Warm air leaves an alternator through six windows in a cast ring, 400 mm across, and a turning fan lies behind them. A cover must keep out a 12 mm finger, let 0.095 m³/s pass in all, and come off sideways with the machine assembled, as the coupling's bolts are reached through the windows. From the ring's rear end, the windows run from 19 to 77 mm, and a flange of 451 mm stands at 85. Twelve M10 bolt heads, on a circle of 428.6 mm, stand 6.4 mm out of the flange toward the rear. Behind the rear end follows another ring of 400 mm. Each window is 152 mm wide, at 30° and every 60° from there. M5 threads lie 10 mm from the rear end, at 60°, 120°, 240° and 300°. Two covers go on each machine, 400 a year.

A closed ring could not come off past the flange, so each cover is a half shell. It spans 179°, which leaves a gap of about 3.5 mm where two halves meet.

The shell is 1 mm DC01, cut flat by laser and rolled to 201.5 mm outside radius, half a millimetre clear of the casting. At 78.5 mm wide it stops short of the flange. Its front edge lies 3.5 mm inside the ring of bolt heads and reaches 2.9 mm in under them, so each half is slid 4 mm back before it comes off sideways.

The slots are 6.5 mm wide and 29 long round the shell, in six rows of 17, and cover the width of the windows. Bars of 3.5 mm lie between the rows. Two halves open 0.038 m², of which about three quarters lie over windows. The air leaves at some 3.3 m/s, which costs little pressure.

Two holes of 6 mm take the M5 screws, at 120° and 240°, in line with the solid posts between windows. Two screws are enough for so light a part.

The model, in CadQuery:

```python
"""Air screen."""

from math import cos, radians, sin
import cadquery as cq


def polar(r, angle, about=(0, 0)):
    return about[0] + r * cos(radians(angle)), about[1] + r * sin(radians(angle))


SAE_X = -225
ADAPTOR_R, ADAPTOR_FLANGE_X, SCREEN_SCREW_X, SCREEN_ANGLES = 200, SAE_X - 14, -314, (120, 240, 60, 300)
SCREEN_R = ADAPTOR_R + 1.5
SCREEN_SPAN = 179
BARREL_X1 = -324


def make_air_screen():
    """One of two halves, which come off to reach the coupling's bolts. The axis is X, and the ring's rear end lies at x = -324."""
    sector = (
        cq.Workplane("YZ", origin=(BARREL_X1, 0, 0))
        .polyline([(0, 0), *[polar(2 * SCREEN_R, 180 + k * SCREEN_SPAN / 2) for k in (-1, 0, 1)]])
        .close()
        .extrude(SAE_X - BARREL_X1)
    )
    screen = (
        cq.Workplane("YZ", origin=(BARREL_X1 + 3, 0, 0))
        .circle(SCREEN_R)
        .circle(SCREEN_R - 1)
        .extrude(ADAPTOR_FLANGE_X - 3.5 - (BARREL_X1 + 3))
        .intersect(sector)
    )

    slots = cq.Workplane("YZ").polarArray(ADAPTOR_R, 100, 160, 17).rect(8, 29).extrude(6.5)
    for x in range(-304, -250, 10):
        screen = screen.cut(slots.translate((x, 0, 0)))

    for a in SCREEN_ANGLES[:2]:
        y, z = polar(ADAPTOR_R, a)
        seat = cq.Plane(origin=(SCREEN_SCREW_X, y, z), xDir=(1, 0, 0), normal=(0, y, z))
        screen = screen.cut(cq.Workplane(seat).circle(3).extrude(3, both=True))
    return screen


result = make_air_screen()
```
